Each corner of a bedside chest stands on a bracket foot made of two wings that meet at a right angle. This is the wing that has the corner at its left end, seen from outside.

- Foot height: 56 mm, floor to case.
- The foot's outer faces lie 1 mm inside the case faces. The case sides above are 15 mm thick. At two of the four feet a side runs along this wing, and should bear on it over its whole remaining thickness.
- The other wing meets it on a 45 degree plane through the outer corner.
- A plywood key, 4 mm thick, 13 mm wide and 56 mm high, crosses that joint, half in each wing.
- Up to 300 N presses down on one foot; the chest may also be dragged across a floor.
- The foot should look light, with an open curve toward the middle of the chest.
- Quantity: 1,200 a year.

Where a case side runs along the wing, it covers the outer 14 mm. I make the wing 18 mm thick in mahogany, so the side bears fully with 4 mm to spare. The grain runs along the 99 mm length, which keeps the thin end strong.

A 50 mm radius cove lightens the outline. It leaves 15 mm of height at the tip and about 50 mm of length on the floor. The toe is 12 mm high, set off by a fine vee, and its outer floor edges are rounded 2 mm so they do not splinter when dragged.

The key's slot is 4.2 mm wide and 7 mm deep, centred 17 mm along the mitre from the outer corner. There it leaves over 5 mm of wood to the show face; halfway nearer the corner it would break through. The mitre is sawn; the cove, toe and slot are routed.

The model, in CadQuery:

```python
"""Left foot wing. Origin: the foot's outer corner on the floor."""

from math import sqrt
import cadquery as cq

FOOT_H = 56
PLY = 4  # thickness of the plywood key, here called the spline
FIT = 0.2  # play of the spline in its slot
WING_L, WING_TIP, COVE_R = 99, 15, 50
COVE_Z = FOOT_H - WING_TIP - COVE_R
TOE_H, TOE_R, QUIRK = 12, 2, 0.5  # the cove ends on a toe, rounded at the floor and set off by a fine vee
TOE_L = WING_L - sqrt(COVE_R**2 - (TOE_H - COVE_Z)**2)
WING_T = 18
SPLINE_AT, SPLINE_IN = 17, 7  # along the mitre, and into each wing
MITRE = cq.Plane(origin=(0, 0, 0), xDir=(1, 1, 0), normal=(1, -1, 0))

section = (
    cq.Workplane("XY")
    .box(WING_L, WING_T, FOOT_H, centered=False)
    .edges("|X and <Y and <Z")
    .fillet(TOE_R)
)
quirk = cq.Workplane("YZ").center(0, TOE_H).polygon(4, 2 * QUIRK).extrude(WING_L)

outline = (
    cq.Workplane("XZ")
    .moveTo(0, 0)
    .lineTo(TOE_L - TOE_R, 0)
    .tangentArcPoint((TOE_L, TOE_R), relative=False)
    .lineTo(TOE_L, TOE_H)
    .threePointArc(
        (WING_L - COVE_R * sqrt(0.5), COVE_Z + COVE_R * sqrt(0.5)),
        (WING_L, COVE_Z + COVE_R),
    )
    .lineTo(WING_L, FOOT_H)
    .lineTo(0, FOOT_H)
    .close()
    .extrude(-WING_T)
)

# plan, mitred at the foot's corner
plan = (
    cq.Workplane("XY")
    .polyline([(0, 0), (WING_L, 0), (WING_L, WING_T), (WING_T, WING_T)])
    .close()
    .extrude(FOOT_H)
)

# slot for the spline
slot = (
    cq.Workplane(MITRE)
    .center(SPLINE_AT, FOOT_H / 2)
    .rect(PLY + FIT, FOOT_H)
    .extrude(SPLINE_IN)
)

wing = section.cut(quirk).intersect(outline).intersect(plan).cut(slot)

result = wing
```
